- Carries a pen motor along the rear of a plotter's bed; set by hand and clamped.
- Datum: x = 0 under the pen axis, y = 0 on the bed's slot, z = 0 on the bed's face.
- The slot is 6.6 wide and 94.5 long in a 3.2 wall. At least 50 of travel is needed.
- An M6 clamp stud passes at x = -6, y = 0.
- A 6.35 plate with the motor slides up and down on the outer face. It is guided by a 5 mm dowel, 16 long, at (15.5, 13.5), standing out 6.
- A 10-32 thumbscrew at (15.5, -6) locks it, reaching 8.8 in.
- A pen arm swings above; stay below y = 20.
- The load is 0.35 kg, centred about 25 behind the bed. The motor swings the arm with up to 0.14 N m.
- 400 a year.

The load hangs behind the bed and tries to tip the slider about its lower edge: 3.4 N x 25 mm = 85 N mm. That edge is 10 mm below the stud, so about 9 N of clamping stops that. The motor's swing asks for more. Friction of 0.2, about 8 mm from the stud, must hold its 140 N mm: 140 / (0.2 x 8) = 88 N. The arm's side push comes on top, so the clamp is set to at least 200 N, which an M6 stud bears with ease. With less, the slider rocks by its play in the slot.

The block is 6061, 43.5 x 28 x 12.7 mm, milled with keys, stud hole, dowel hole and thread in one set-up so that they agree. Two 6.5 mm keys stand on either side of the stud and span 35 mm, which leaves 59.5 mm of travel. They are 2.8 mm deep, less than the bed's wall, so the clamp closes on the faces.

The thickness gives the dowel 10 mm of press fit in a 4.98 mm hole. The top edge lies at y = 18, clear of the arm.

The part in FreeCAD (millimetres):

```python
"""Slider. Face against the bed on z = 0; origin under the pen axis, level with the stud."""

import FreeCAD as App
import Part
from FreeCAD import Vector

UNF10 = (4.826, 0.794)
EDGE = 0.4  # broken edges
LEAD_IN = 0.3  # mouths of close bores
REAR_SLOT_Z = 32
KEY_W, KEY_H = 6.5, 2.8  # keys that run in the bed's slot, whose flanks stay bare
STUD_HOLE = 6.4
SUPPORT_W = 43.5
STUD_X, LOCK_X = -6, 15.5  # from the pen axis
LOCK_Z, DOWEL_Z = 26, 45.5
DOWEL_SEAT = 4.98
SLIDER_T, SLIDER_BOTTOM, SLIDER_TOP = 12.7, 22, 50
SLIDER_KEYS = ((-17, -10.2), (-1, 18))


def slot(start, end, width):
    """A round-ended slot between two centres."""
    along = (end - start).normalize() * (width / 2)
    side = Vector(-along.y, along.x, 0)
    return Part.Face(Part.Wire([
        Part.LineSegment(start - side, end - side).toShape(),
        Part.Arc(end - side, end + along, end + side).toShape(),
        Part.LineSegment(end + side, start + side).toShape(),
        Part.Arc(start + side, start - along, start - side).toShape(),
    ]))


slider = Part.makeBox(SUPPORT_W, SLIDER_TOP - SLIDER_BOTTOM, SLIDER_T,
                      Vector(-SUPPORT_W / 2, SLIDER_BOTTOM - REAR_SLOT_Z, 0))
corners = [e for e in slider.Edges if abs(e.CenterOfMass.z - SLIDER_T / 2) < 0.01]
slider = slider.makeFillet(1, corners)

keys = [
    slot(Vector(left + KEY_W / 2, 0, 0), Vector(right - KEY_W / 2, 0, 0), KEY_W).extrude(Vector(0, 0, -KEY_H))
    for left, right in SLIDER_KEYS
]
slider = slider.multiFuse(keys).removeSplitter()
slider = slider.makeChamfer(EDGE, [e for e in slider.Edges if e.CenterOfMass.z < -KEY_H + 0.01])

stud_hole = Part.makeCylinder(STUD_HOLE / 2, SLIDER_T + 2, Vector(STUD_X, 0, -1))
lock_hole = Part.makeCylinder(UNF10[0] / 2, SLIDER_T + 2, Vector(LOCK_X, LOCK_Z - REAR_SLOT_Z, -1))
dowel_hole = Part.makeCylinder(DOWEL_SEAT / 2, SLIDER_T + 2, Vector(LOCK_X, DOWEL_Z - REAR_SLOT_Z, -1))
dowel_mouth = Part.makeCone(DOWEL_SEAT / 2, DOWEL_SEAT / 2 + LEAD_IN, LEAD_IN,
                            Vector(LOCK_X, DOWEL_Z - REAR_SLOT_Z, SLIDER_T - LEAD_IN))
for tool in (stud_hole, lock_hole, dowel_hole, dowel_mouth):
    slider = slider.cut(tool)

result = slider
Part.show(result)
```
